Our feeder bowl is a round pan with a taller wall inside it, and contacts spilled while filling land in the trough between them. The pan's edge is too low to keep them in while it shakes. Please raise it.

Datum is the bowl's axis and the pan's underside. The pan's edge is a plain upright cylinder, 340 mm across outside, and ends 36 mm up; the straight part is at least 10 mm high. A channel that carries contacts out crosses above this edge between -46° and -31°, from 41 to 52 mm up. It moves with the bowl and must pass freely.

Fixed parts of the machine begin at 186 mm radius. The bowl twists 0.2° each way at 100 Hz, so nothing may rattle. We build 40 a year.

A rolled strip does this without a bigger spinning. It is 2 mm stainless 304, laser-cut 36 mm high and about 1018 mm long, then rolled to 170 mm inside radius so that it fits round the pan's edge.

It starts 28 mm up, which gives 8 mm of overlap to weld. A welded lap can't rattle. The top ends 64 mm up, 28 mm above the pan's own edge.

At that height a full ring would block the exit channel, so the strip covers only 341° and leaves -48° to -29° open. The channel clears each end by 2°, or 6 mm along the edge. In the opening the pan's own edge remains, 5 mm under the channel. A contact that lies flat is 10 mm wide and 8 mm high, more than either gap. But its foot is only 1.2 mm thick, so one that tips can still work its way out foot first. Run the first bowl with contacts in the trough, and look for any that get out. An opening from -70° to -22° would leave 33°, or 98 mm, of the low edge bare beside the channel, and contacts could shake out there as before.

The outside radius is 172 mm, 14 mm from the nearest fixed part. The twist moves the rim only 0.6 mm each way. It is lined together with the bowl.

CAD program (build123d, mm):

```python
"""Bowl rim. z = 0 is its lower edge, 28 mm above the pan's underside. RIM_Z gives heights in the machine, where that underside is at 848."""

from build123d import *

BOWL_T = 2
PAN_R = 170
RIM_Z, RIM_START, RIM_ARC = (876, 912), -29, 341  # open from -48 to -29 degrees, 2 degrees past the exit channel on each side


def outline(*corners, r=0):
    with BuildSketch(mode=Mode.PRIVATE) as shape:
        Polygon(*corners, align=None)
        if r:
            fillet(shape.vertices(), r)
    face = shape.face()
    return face if face.normal_at().Z > 0 else -face


def hoop(radius, z0, z1, start, arc, wall=BOWL_T, mode=Mode.ADD):
    revolve(Plane.XZ.rotated((0, 0, start)) * outline((radius, z0), (radius + wall, z0), (radius + wall, z1), (radius, z1)), axis=Axis.Z, revolution_arc=arc, mode=mode)


with BuildPart() as rim:
    hoop(PAN_R, 0, RIM_Z[1] - RIM_Z[0], RIM_START, RIM_ARC)

result = rim.part
```
